This shaft carries everything that turns in a 1.15 kW servo motor. All positions are in mm behind the mounting face, minus meaning ahead of it.

- Coupling: 16 h6 from -41 to -16, key 5 x 5 x 20, M5 end thread.
- Oil seal lip: 20 mm land, -16 to 0.
- Front bearing: 20 x 14, at 1 to 15; inner ring 28.6 outside; held both ways.
- Rotor pack with end rings: bore 27.94, at 18 to 65, pressed on a knurl.
- Brake hub: bore 15, 12.6 long, from 70.7, key 5 x 5 x 12, held by a circlip.
- Rear bearing: 12 x 8, at 106.5 to 114.5, held by a circlip.
- Encoder hub: bore 8, room for the shaft to 126, M3 set screw at 123.2.

Peak torque is 16.5 N m, the side load 490 N at -31, top speed 3,000 rpm. The rotor parts and brake hub go on from the rear. 10,000 a year.

Peak torque and side load meet at the output keyway. Counting only the 13 mm circle under it gives about 72 MPa, so plain C45 is enough. It also hardens at the seal land, where the lip would wear a groove.

The shaft is turned from bar, with keyways milled and seats ground between centres. The machine's centres are 60 degrees. In 90-degree cones they would touch only at their point or along an edge, and the shaft wouldn't run true. So the rear end has a 60-degree centre hole, 1.6 x 3.35, and the M5 hole a 60-degree seat that opens to 8. That seat stays 1 mm clear of the keyway's floor, and its 2.6 of depth leaves 9.4 of thread. From the rotor's seat to the rear end the diameters only fall: 28, 22, 15, 12, 8. Each piece slides over the smaller seats behind its own.

A collar of 33 stops the rotor pack. The pack's seat gets a straight knurl: turned to 27.9 and raised to 28, so that only the crests bite into the 27.94 bore. A plain seat of 28 would press 0.06 over its whole face, and take tens of kN to push home. The knurl is rolled before the other seats are ground, and the model shows only the cylinder over its crests. A shoulder of 26 backs the front bearing and stays under its inner ring's 28.6. The journals are 20.005 and 12.005, a light press, with relief grooves so that the wheel can run out at the bearing shoulders. The brake hub's seat has the same groove, 1.5 wide and 0.3 deep, from 70.7 to 72.2. Without it the wheel would leave a fillet there that holds the hub off its shoulder and in the way of its circlip, which has only 0.1 of play.

Three grooves take circlips for the two bearings and the brake hub. Both keyways are 3 deep and 4.97 wide, so the keys sit tight. The rear stub has a flat, 5 long, so that the set screw leaves no burr on the round.

The model, in OpenSCAD:

```openscad
/* Shaft. */

$fn = 96;
eps = 0.01;

TAP_D = 5;
TAP_DRILL = 4.2;
PITCH = 0.8;
// bearings: bore, outside, width
FRONT_BEARING = [20, 47, 14];  // 6204 C3, since both its rings sit tight and the inner one runs warmer
FRONT_BEARING_AT = 1;
REAR_BEARING = [12, 28, 8];  // 6001-2RS, whose seals shut the brake off from the encoder
REAR_BEARING_AT = 106.5;
FRONT_SHOULDER_AT = FRONT_BEARING_AT + FRONT_BEARING[2];
SHAFT_D = 15.99;
SHAFT_OUT = 41;
COLLAR_OUT = 16;
SHAFT_TAP_DEPTH = 12;
KEY_W = 5;
KEY_L = 20;
KEY_DEPTH = 3;
KEYWAY_W = KEY_W - 0.03;  // P9: the keys sit tight
SEAL_LAND_D = 19.96;
JOURNAL_FIT = 0.005;  // the journals are k5
RELIEF_W = 1.5;
RELIEF_DEPTH = 0.3;
SHOULDER_D = 26;
ROTOR_COLLAR_D = 33;
ROTOR_COLLAR_L = 2;
ROTOR_SEAT_D = 28;  // the rotor's seat is over the crests of its straight knurl
NECK_D = 22;
HUB_SEAT_D = 14.99;
HUB_SEAT_AT = 70.7;
HUB_KEY_L = 12;
STUB_D = 7.99;
STUB_AT = 117;
STUB_END_AT = 125.5;
STUB_FLAT_R = 3.4;
STUB_FLAT_L = 5;
CENTRE_D = 3.35;
CENTRE_DRILL = 1.6;
CENTRE_DEPTH = 3.5;
END_SEAT_D = 8;  // both ends have 60-degree seats for the machine's centres
// clips: groove diameter, thickness
FRONT_CLIP = [19, 1.2];  // DIN 471 20
HUB_CLIP = [14.3, 1];  // DIN 471 15
REAR_CLIP = [11.5, 1];  // DIN 471 12
CLIP_PLAY = 0.1;
SHEET_T = 0.5;
LAYERS = 88;
STACK_AT = 19.5;
STACK_L = LAYERS * SHEET_T;
BALANCE_T = 1.52;
BRAKE_HUB_L = 12.6;

CORE_FROM = STACK_AT - BALANCE_T;
CORE_TO = STACK_AT + STACK_L + BALANCE_T;
HUB_CLIP_AT = HUB_SEAT_AT + BRAKE_HUB_L;
REAR_CLIP_AT = REAR_BEARING_AT + REAR_BEARING[2];
HUB_KEY_AT = HUB_SEAT_AT + BRAKE_HUB_L / 2;
FRONT_JOURNAL_D = FRONT_BEARING[0] + JOURNAL_FIT;
REAR_JOURNAL_D = REAR_BEARING[0] + JOURNAL_FIT;

// steps: diameter, start, end, [radial, along] of the chamfer at the start
FRONT_STEPS = [
    [SHAFT_D, -SHAFT_OUT, -COLLAR_OUT, [0.8, 0.8]],
    [SEAL_LAND_D, -COLLAR_OUT, FRONT_BEARING_AT - 0.5, [0.6, 1.5]],
    [FRONT_JOURNAL_D, FRONT_BEARING_AT - 0.5, FRONT_SHOULDER_AT, [0, 0]],
    [SHOULDER_D, FRONT_SHOULDER_AT, CORE_FROM - ROTOR_COLLAR_L, [0.3, 0.3]],
    [ROTOR_COLLAR_D, CORE_FROM - ROTOR_COLLAR_L, CORE_FROM, [0.5, 0.5]]
];
REAR_STEPS = [
    [STUB_D, STUB_END_AT, STUB_AT, [0.5, 0.5]],
    [REAR_JOURNAL_D, STUB_AT, REAR_BEARING_AT, [0.3, 0.5]],
    [HUB_SEAT_D, REAR_BEARING_AT, HUB_SEAT_AT, [0.3, 0.5]],
    [NECK_D, HUB_SEAT_AT, CORE_TO + 1.5, [0.3, 0.3]],
    [ROTOR_SEAT_D, CORE_TO + 1.5, CORE_FROM, [0.4, 1.2]]
];

// grooves: floor diameter, start, width
FRONT_GROOVES = [
    [SHAFT_D - 2 * RELIEF_DEPTH, -COLLAR_OUT - RELIEF_W, RELIEF_W],
    [FRONT_CLIP[0], FRONT_BEARING_AT - FRONT_CLIP[1] - CLIP_PLAY, FRONT_CLIP[1] + CLIP_PLAY],
    [FRONT_JOURNAL_D - 2 * RELIEF_DEPTH, FRONT_SHOULDER_AT - RELIEF_W, RELIEF_W]
];
REAR_GROOVES = [
    [STUB_D - 2 * RELIEF_DEPTH, STUB_AT, RELIEF_W],
    [REAR_CLIP[0], REAR_CLIP_AT, REAR_CLIP[1] + CLIP_PLAY],
    [REAR_JOURNAL_D - 2 * RELIEF_DEPTH, REAR_BEARING_AT, RELIEF_W],
    [HUB_CLIP[0], HUB_CLIP_AT, HUB_CLIP[1] + CLIP_PLAY],
    [HUB_SEAT_D - 2 * RELIEF_DEPTH, HUB_SEAT_AT, RELIEF_W]
];

function drill_depth(depth) = round(10 * (depth + 1.6 * PITCH)) / 10;

function reversed(points) = [for (i = [len(points) - 1 : -1 : 0]) points[i]];

// [radius, z] along a row of chamfered steps.
function stepped(steps) = [
    for (s = steps)
        let (r = s[0] / 2, start = s[1], end = s[2], radial = s[3][0], along = s[3][1])
            each concat(
                radial > 0 ? [[r - radial, start]] : [],
                [[r, start + sign(end - start) * along], [r, end]]
            )
];

module groove_section(floor_d, start, width) {
    translate([floor_d / 2, start])
        square([2, width]);
}

// Half the section of a tapped hole that runs from z = 0 to +z, with the drill's point.
module blind_thread_section(depth) {
    core = TAP_DRILL / 2;
    deep = drill_depth(depth);
    tip = deep + core / tan(59);
    polygon([
        [-eps, -1], [TAP_D / 2, -1], [TAP_D / 2, depth], [core, depth],
        [core, deep], [0, tip], [-eps, tip]
    ]);
}

module end_seat_section() {
    seat_l = (END_SEAT_D / 2 - TAP_D / 2) / tan(30);
    polygon([
        [-eps, -eps], [END_SEAT_D / 2, -eps], [END_SEAT_D / 2, 0],
        [TAP_D / 2, seat_l], [-eps, seat_l]
    ]);
}

module centre_section() {
    seat_end = STUB_END_AT - (CENTRE_D - CENTRE_DRILL) / 2 / tan(30);
    drill_end = STUB_END_AT - CENTRE_DEPTH;
    tip = drill_end - CENTRE_DRILL / 2 / tan(59);
    polygon([
        [-eps, tip], [0, tip], [CENTRE_DRILL / 2, drill_end], [CENTRE_DRILL / 2, seat_end],
        [CENTRE_D / 2, STUB_END_AT], [CENTRE_D / 2, STUB_END_AT + eps], [-eps, STUB_END_AT + eps]
    ]);
}

module half_section() {
    difference() {
        polygon(concat(
            [[0, -SHAFT_OUT]],
            stepped(FRONT_STEPS),
            reversed(stepped(REAR_STEPS)),
            [[0, STUB_END_AT]]
        ));
        for (groove = concat(FRONT_GROOVES, REAR_GROOVES))
            groove_section(groove[0], groove[1], groove[2]);
        translate([0, -SHAFT_OUT]) {
            blind_thread_section(SHAFT_TAP_DEPTH);
            end_seat_section();
        }
        centre_section();
    }
}

module keyway(d, middle, length) {
    translate([d / 2 - KEY_DEPTH, 0, middle])
        rotate([90, 0, 90])
            linear_extrude(KEY_DEPTH + eps)
                hull()
                    for (side = [-1, 1])
                        translate([0, side * (length - KEYWAY_W) / 2])
                            circle(d = KEYWAY_W);
}

module shaft() {
    difference() {
        rotate_extrude()
            half_section();
        keyway(SHAFT_D, -SHAFT_OUT, 2 * KEY_L + KEYWAY_W);
        keyway(HUB_SEAT_D, HUB_KEY_AT, HUB_KEY_L);
        // for the encoder hub's set screw
        translate([STUB_FLAT_R, -STUB_D / 2, STUB_END_AT - STUB_FLAT_L])
            cube([STUB_D, STUB_D, STUB_FLAT_L + eps]);
    }
}

shaft();
```
